A pallet truck's fork frame swings on links, and each link pivot needs a bearing housing welded into a 15.9 mm thick steel plate. The plate's hole can be cut to suit. Measured from the plate's middle, two link plates run at 13 mm on either side. The scatter of the welded frames needs about 2.5 mm of side room at each, filled at assembly with 16 x 22 mm shim rings. A 16 mm pin turns in a bought bush, 16 x 18 x 20 mm, pressed into this part. The pivot carries up to 8 kN across its axis while swinging 39°, and must line up with its twin on the truck's other side. The trucks need 1,800 a year.

The bush settles most of it: a bore finished at 18 mm, and a length of 21 mm to cover its 20. In the 26 mm between the link plates that leaves 2.5 a side for the shims.

The outside is 30 mm, so the wall is 6 mm once the bore is finished, and the flat end faces reach out to 29 mm and carry the rim of the 22 mm shim. The boss stands 2.6 mm proud of the plate on both sides, which gives a fillet weld a shoulder to run round.

It is a plain ring turned from S355, which welds readily. At 8 kN the bush sees 8,000 / (16 x 20) = 25 MPa. Welding pulls the bores out of line, so the 18 mm is reamed through both sides together afterwards. A ring turned to that finished size would leave the reamer nothing to cut, so the bore is turned to 17 mm, which leaves 0.5 mm a side to ream. Its chamfers are 1 mm and open to 19 mm at the end faces; the half millimetre that reaming leaves of them leads the bush in.

The model, in FreeCAD:

```python
"""Pivot boss."""

import FreeCAD as App
import Part
from FreeCAD import Vector

BOSS_W = 21


def symmetric(half):
    """A turned profile that is the same above and below z = 0."""
    return half + [(r, -z) for r, z in half[::-1]]


def spin(profile):
    """Revolves a profile of (radius, height) corners about the z axis."""
    points = [Vector(r, 0, z) for r, z in profile]
    face = Part.Face(Part.makePolygon(points + points[:1]))
    return face.revolve(Vector(0, 0, 0), Vector(0, 0, 1), 360)


end = BOSS_W / 2
boss = spin(symmetric([(8.5, end - 1), (9.5, end), (14.5, end), (15, end - 0.5)]))  # bore turned to 17, and reamed to 18 with its twin after welding

result = boss
Part.show(result)
```
